- Compound gear in a mower's wheel gearbox: takes the motor's speed down by 4.57 and passes it to the next wheel.
- Turns freely on a fixed 6 mm steel pin. Heights are from the motor plate's face.
- Driven by a steel pinion: module 0.7, 14 teeth, shift +0.3, axis 27.3 mm away, heights 3 to 10.
- Drives a steel wheel: module 1, 56 teeth, shift −0.3, axis 34 mm away, heights 12 to 18.
- End faces for running: 0.4 and 18.5.
- 600 rpm; 0.27 N m rated, 0.49 N m for moments.
- Sealed case, PAO lithium grease. It should be quiet.
- 40,000 a year.

This is the fastest mesh in the box, so noise counts and the forces are still small. I choose acetal, which runs quietly on steel and needs no bush on the pin. Both sets of teeth come out of one mould.

The centre distances fix the teeth: 64 of module 0.7 and 12 of module 1, with shifts opposite to their partners'. The small teeth are the weak place. At rated torque they carry 0.27 / 0.006 = 45 N over 6 mm of shared width, about 25 MPa at the root with a form factor of 0.3. Acetal yields at about 65 MPa, so it also stands the 45 MPa of the moments. But each tooth is loaded 36,000 times an hour, and over ten million loads, or 280 hours at rated torque, greased acetal stands only about 30 MPa. That leaves a fifth in hand, so a run at rated torque must show the life.

Acetal cracks from sharp corners, so the roots are rounded: by 0.25 mm on the small teeth, where the steel wheel's tips stay 0.25 mm off the root, and by 0.15 mm on the large ones.

The large wheel is 6 mm wide, but a recess from below leaves a 2.8 mm web, so that no thick disc sinks or warps. The bore is 6.08 mm all through, on one polished core pin without draft. Two pins that met in the middle, with 0.6° of draft each, would be easier to mould. But the tooth loads, 12 N at height 6.5 and 45 N at 15, act together at 13.2, above the bore's middle at 9.5, so the gear would lean 0.6° onto the upper half. The small teeth would then stand 0.06 mm askew over their 6 mm, bear at one end and grow loud. In the parallel bore, which runs from 0.8 to 18.2, the same loads press the gear straight against its pin. The hubs leave 0.7 mm of end play.

CAD program (CadQuery, mm):

```python
"""First gear."""

from math import acos, cos, degrees, hypot, pi, radians, sin, tan
import cadquery as cq

DRAFT = 1
STAGES = [(1.25, 48, 12), (1, 56, 12), (0.7, 64, 14)]  # module, wheel and pinion, from the axle to the motor
SHIFT, BACKLASH = 0.3, 0.16
GEAR_PIN = 6


def slope(angle):
    return tan(radians(angle))


def polar(r, angle):
    return r * cos(radians(angle)), r * sin(radians(angle))


def peg(d, z0, z1, draft=DRAFT):
    """A round boss that is d across at z0 and narrows toward z1."""
    high = abs(z1 - z0)
    way = cq.Vector(0, 0, 1 if z1 > z0 else -1)
    return cq.Workplane(obj=cq.Solid.makeCone(d / 2, d / 2 - high * slope(draft), high, cq.Vector(0, 0, z0), way))


def gear_face(module, teeth, shift, z, root_r, phase=0):
    """Involute teeth of 20 degrees, their roots rounded by root_r; one stands at the angle phase."""
    pitch = module * teeth / 2
    base, tip, root = pitch * cos(radians(20)), pitch + module * (1 + shift), pitch - module * (1.25 - shift)

    def half_angle(r):
        roll = acos(min(base / r, 1))
        return degrees((module * (pi / 2 + 2 * shift * slope(20)) - BACKLASH / 2) / (2 * pitch) + slope(20) - radians(20) - tan(roll) + roll)

    start = max(base, root)
    radii = [start, (start + tip) / 2, tip]
    has_feet = root < start - 0.01
    outline = cq.Workplane("XY", origin=(0, 0, z))
    for k in range(teeth):
        angle = phase + 360 * k / teeth
        rise, fall = [[polar(r, angle + s * half_angle(r)) for r in radii] for s in (-1, 1)]
        feet = [polar(root, angle + s * half_angle(start)) for s in (-1, 1)]
        first = feet[0] if has_feet else rise[0]
        outline = outline.lineTo(*first) if k else outline.moveTo(*first)
        if has_feet:
            outline = outline.lineTo(*rise[0])
        outline = outline.threePointArc(rise[1], rise[2]).lineTo(*fall[2]).threePointArc(fall[1], fall[0])
        if has_feet:
            outline = outline.lineTo(*feet[1])
    face = cq.Face.makeFromWires(outline.close().val())
    return face.fillet2D(root_r, [v for v in face.Vertices() if hypot(v.X, v.Y) < root + 0.01])


def teeth(stage, wheel, z0, z1, root_r):
    """The wheel or the pinion of a stage, turned to mesh along x."""
    module, big, small = STAGES[stage]
    face = gear_face(module, big, -SHIFT, z0, root_r) if wheel else gear_face(module, small, SHIFT, z0, root_r, 180 + 180 / small)
    return cq.Workplane(obj=cq.Solid.extrudeLinear(face, cq.Vector(0, 0, z1 - z0)))


def make_first_gear():
    recess = (
        cq.Workplane("XZ")
        .polyline([(5.5, 3.5), (5.6, 6.7), (18.5, 6.7), (18.6, 3.5)])
        .close()
        .revolve(360, (0, 0, 0), (0, 1, 0))
    )
    bore = cq.Workplane("XY", origin=(0, 0, 0.8)).circle((GEAR_PIN + 0.08) / 2).extrude(17.4)  # a bore with draft would let the gear lean
    return (
        teeth(2, True, 3.5, 9.5, 0.15)
        .union(peg(11, 3.5, 0.8))
        .union(peg(15.2, 9.5, 10.8, draft=5))
        .union(teeth(1, False, 10.8, 18.2, 0.25))
        .cut(recess)
        .cut(bore)
    )


result = make_first_gear()
```
